An accessory is screwed to the outside of a vehicle battery tray, on two identical tabs that stand out from one of the tray's arms. The second tab is turned end for end.

- Arm: a flat steel strip, 38.1 mm wide and 3.04 mm thick. The tab is spot welded to its face and must not overhang its edges.
- Accessory: one No. 8 screw with a lock nut in each tab, 23 mm out from the arm's face. The screw runs parallel to that face and square to the arm's length. The upright that takes it is centred on the arm's width.
- Load: a hand pushing with 150 N at the tab's outer end, along the screw's axis.
- Surroundings: under the bonnet, wet and salty.
- Quantity: 20,000 a year.

A small angle does the job: a foot on the arm and a leg standing out along its centre line.

The hand load bends the leg over its weak way. With a leg 39.5 mm long and 25.4 mm wide, 150 N at the tip gives 191 MPa where the foot meets the bend, in 2.66 mm sheet. S355 steel, at 355 MPa, carries that with room to spare.

The foot is 20 mm long, measured from the leg's outer face. It ends 18.7 mm from the arm's centre line, just inside the edge, and leaves nearly 15 mm of flat for the electrodes.

Narrow strip is pierced, bent to an inside radius of one thickness, and parted. The hole is 4.5 mm, a clearance fit for the screw. One outer corner is clipped by 7 mm.

CAD program (FreeCAD, mm):

```python
"""Accessory tab."""

import math

import FreeCAD as App
import Part
from FreeCAD import Vector

EDGE_R = 1.5
TAB_T, TAB_W, TAB_L, TAB_CLIP = 2.66, 25.4, 39.5, 7
TAB_HOLE, TAB_HOLE_OUT = 4.5, 23  # clearance for No. 8 screws with lock nuts
TAB_FOOT = 20


def level(shape, z):
    """The edges that lie flat at height z."""
    return [e for e in shape.Edges if all(abs(v.Z - z) < 1e-3 for v in e.Vertexes)]


def angle_section(foot, leg, t):
    """An L with its outer corner at the origin, the foot along -x and the leg along +y."""
    r = 2 * t
    centre = Vector(-r, r, 0)
    diagonal = Vector(math.sqrt(0.5), -math.sqrt(0.5), 0)
    upright = Part.makePolygon([Vector(0, r, 0), Vector(0, leg, 0), Vector(-t, leg, 0), Vector(-t, r, 0)])
    inner = Part.Arc(Vector(-t, r, 0), centre + diagonal * t, Vector(-r, t, 0)).toShape()
    base = Part.makePolygon([Vector(-r, t, 0), Vector(-foot, t, 0), Vector(-foot, 0, 0), Vector(-r, 0, 0)])
    outer = Part.Arc(Vector(-r, 0, 0), centre + diagonal * r, Vector(0, r, 0)).toShape()
    return Part.Face(Part.Wire(upright.Edges + [inner] + base.Edges + [outer]))


section = angle_section(TAB_FOOT, TAB_L, TAB_T)
# stand the section up: its x along Y, its y along Z
section.Placement = App.Placement(Vector(-TAB_W / 2, 0, 0), App.Rotation(Vector(1, 1, 1), 120))
tab = section.extrude(Vector(TAB_W, 0, 0))
tab = tab.makeChamfer(TAB_CLIP, [max(level(tab, TAB_L), key=lambda e: e.CenterOfMass.x)])

corners = [
    e for e in tab.Edges
    if e.BoundBox.XLength < 1e-3 and e.BoundBox.ZLength < 1e-3 and e.CenterOfMass.z > TAB_L / 2
]
foot_corners = [
    e for e in tab.Edges
    if e.BoundBox.XLength < 1e-3 and abs(e.CenterOfMass.y + TAB_FOOT) < 1e-3
]
tab = tab.makeFillet(EDGE_R, corners + foot_corners)

hole = Part.makeCylinder(TAB_HOLE / 2, 2 * TAB_T, Vector(0, TAB_T / 2, TAB_HOLE_OUT), Vector(0, -1, 0))
tab = tab.cut(hole)

result = tab
Part.show(result)
```
